This is the rear wall of an outdoor amplifier case that is welded from aluminium sheet. The case's floor and sides are one folded U, 340 mm wide outside and 247 mm high, with outer bend radii of 4.5 mm. Your wall closes its rear end.

Measure from the middle of the wall's lower edge. A foam seal in the lift-off lid presses on the upper edge, and the lid's skirt covers the wall down to height 218. Two draw latches pull the lid down. Each has two 4 mm rivets, 32 mm apart, centred at x ±100, height 195. The supply cable, 7.7 mm thick, enters through an M16 gland at x 130, height 98. Rain and sun; 20 a year.

The wall closes a welded case and takes the latches' pull in its own plane, so a flat sheet is enough. I use 2 mm 5052-H32, laser-cut, which welds to the folded shell and is powder coated with it.

Its outline is the full outer shape of the U: 340 × 247 mm, with 4.5 mm radii at the two lower corners to follow the bends. It covers the shell's edge, so the seam lies outside, where a torch reaches it. The top edge is straight and level with the shell's, and gives the lid's foam one continuous rim.

Four 4.1 mm holes take the latch rivets, 23 mm below the lid's skirt. A 16.5 mm hole takes the gland. There are no other openings, so only the gland and the rivets need sealing.

The model, in CadQuery:

```python
"""Case rear wall."""

import cadquery as cq

THIN, THIN_R = 2, 2.5
SQUEEZED = 2
CLEAR = {3: 3.4, 4: 4.5, 5: 5.5, 6: 6.6, 8: 9, 10: 11, 12: 12.5, 16: 16.5}
RIVET_HOLE = 4.1
DECK_Z = 670
CASE = (340, 190, 247)
LID_FOAM, LID_BITE = 6, 2  # the latches draw the rim this far into the foam
BOX_Z = DECK_Z + SQUEEZED
KEEPER_DOWN = 22
LATCH_REACH = 36
LATCH_RIVET_X = 16
CASE_GLAND_Z, HORN_GLAND_X, POWER_GLAND_X = 770, 100, 130


def both_sides(points):
    return [(s * x, y) for s in (-1, 1) for x, y in points]


def latch_rivets(x, z):
    return [(x - LATCH_RIVET_X, z), (x + LATCH_RIVET_X, z)]


def lid_top(size):
    return size[2] + LID_FOAM - LID_BITE + THIN


def latch_height(size):
    return lid_top(size) - KEEPER_DOWN - LATCH_REACH


def flat_wall(width, height):
    corner = THIN + THIN_R
    return (
        cq.Workplane("XY")
        .box(width, height, THIN, centered=(True, False, False))
        .edges("|Z and <Y")
        .fillet(corner)
    )


def make_case_rear_wall():
    gland = (
        cq.Workplane("XY")
        .center(POWER_GLAND_X, CASE_GLAND_Z - BOX_Z)
        .circle(CLEAR[16] / 2)
        .extrude(THIN)
    )
    rivets = (
        cq.Workplane("XY")
        .pushPoints(both_sides(latch_rivets(HORN_GLAND_X, latch_height(CASE))))
        .circle(RIVET_HOLE / 2)
        .extrude(THIN)
    )
    return flat_wall(CASE[0], CASE[2]).cut(gland).cut(rivets)


result = make_case_rear_wall()
```
